A guard surrounds the conical base of an industrial robot, in two halves. This is the rear half. Heights are from the base's seat, angles from straight back.

- The base's round rim is 760 across, from height 6 to 36, with M8 threads at height 21, at 20° and 72° to either side.
- A turning lid, 770 across, has its underside at height 345.
- A connection box, 446 wide and 136 high, centred at height 153, comes out through the guard and is fitted after it.
- Below the seat, two supports leave an opening 480 wide, down to a deck at −98. Most of it should be closed. Two cable bundles run through it along the deck, seen from behind 90 to the left of the middle and 110 to the right. At their ties, just behind the guard, their tops stand 39 and 27 above the deck.
- It must bear a kick, and keep hands and slab splinters out.
- 40 a year.

A half shell of 3 mm S235 sheet is stiff enough for a kick once it is curved. It is cut flat by laser with every opening in it, deburred, rolled to 760.2 mm inside and powder-coated. Four 9 mm holes at height 21 meet the rim's threads.

It stands 338 high, 7 mm under the turning lid, and its outside of 766.2 stays within the lid's 770. It spans 89.9° either way, so the seam to the front half is about 1.3 mm.

The window reaches 38° to either side and from height 66 to 226. That is 468 mm across, 11 mm clear of the box at each side, 5 mm above it and 19 mm below it, which admits fingers but no hand.

A skirt hangs 90 mm below the seat over 36° either way. It is 450 wide, so it passes between the supports with 15 mm to spare on each side and stops 8 mm above the deck. A skirt of 62 mm would leave 36 mm there: a flat hand, about 30 mm thick, still passes that, and the thicker cable bundle, 39 mm high at its tie, can rub on the skirt's edge.

Over each bundle the skirt's lower edge has a notch 50 wide and 37 high. Its top is 45 mm above the deck, 6 mm over the thicker bundle and 18 mm over the other. Beside the cables it admits fingers but no hand.

CAD program (CadQuery, mm):

```python
"""Rear drum. z = 0 is the base's seat; angles count from straight ahead (+x), so straight back is 180."""

import math
import cadquery as cq

CLEAR = {8: 9}
EDGE_BREAK = 0.3  # on the cut edges that a hand meets

BASE_D = 760
DRUM_SCREWS_AT = (108, 160, 200, 252)
DRUM_INSIDE, DRUM_SHEET, DRUM_HIGH = BASE_D + 0.2, 3, 338
DRUM_WINDOW, DRUM_WINDOW_Z, DRUM_SKIRT, DRUM_SKIRT_DOWN, DRUM_HALF = 38, (66, 226), 36, 90, 89.9  # half angles and heights
DRUM_NOTCHES_AT, DRUM_NOTCH = (166.4, 196.7), (3.75, 37)  # in the skirt's edge, over the cable bundles: angles; half angle and height


def polar(r, degrees):
    return r * math.cos(math.radians(degrees)), r * math.sin(math.radians(degrees))


def sector(start, end, r, z0, z1):
    plane = cq.Plane(origin=(0, 0, 0), xDir=(*polar(1, start), 0), normal=(*polar(1, start - 90), 0))
    return (
        cq.Workplane(plane)
        .polyline([(0, z0), (r, z0), (r, z1), (0, z1)])
        .close()
        .revolve(end - start, (0, 0, 0), (0, 1, 0))
    )


middle = 180

r = DRUM_INSIDE / 2 + DRUM_SHEET
inside = (
    cq.Workplane("XY", origin=(0, 0, -DRUM_SKIRT_DOWN))
    .circle(DRUM_INSIDE / 2)
    .extrude(DRUM_SKIRT_DOWN + DRUM_HIGH)
)
drum = (
    sector(middle - DRUM_HALF, middle + DRUM_HALF, r, 0, DRUM_HIGH)
    .union(sector(middle - DRUM_SKIRT, middle + DRUM_SKIRT, r, -DRUM_SKIRT_DOWN, 0))
    .cut(sector(middle - DRUM_WINDOW, middle + DRUM_WINDOW, BASE_D, *DRUM_WINDOW_Z))
    .cut(inside)
)
for a in DRUM_NOTCHES_AT:
    drum = drum.cut(
        sector(a - DRUM_NOTCH[0], a + DRUM_NOTCH[0], BASE_D, -DRUM_SKIRT_DOWN - 1, DRUM_NOTCH[1] - DRUM_SKIRT_DOWN)
    )

# Breaks the cut edges on both sides of the sheet
drum = drum.edges().filter(lambda edge: abs(edge.Length() - DRUM_SHEET) > 0.01).chamfer(EDGE_BREAK)

for a in DRUM_SCREWS_AT:
    hole = (
        cq.Workplane(cq.Plane(origin=(0, 0, 21), xDir=(0, 0, 1), normal=(*polar(1, a), 0)))
        .workplane(offset=DRUM_INSIDE / 2 - 1)
        .circle(CLEAR[8] / 2)
        .extrude(DRUM_SHEET + 2)
    )
    drum = drum.cut(hole, clean=False)

result = drum
```
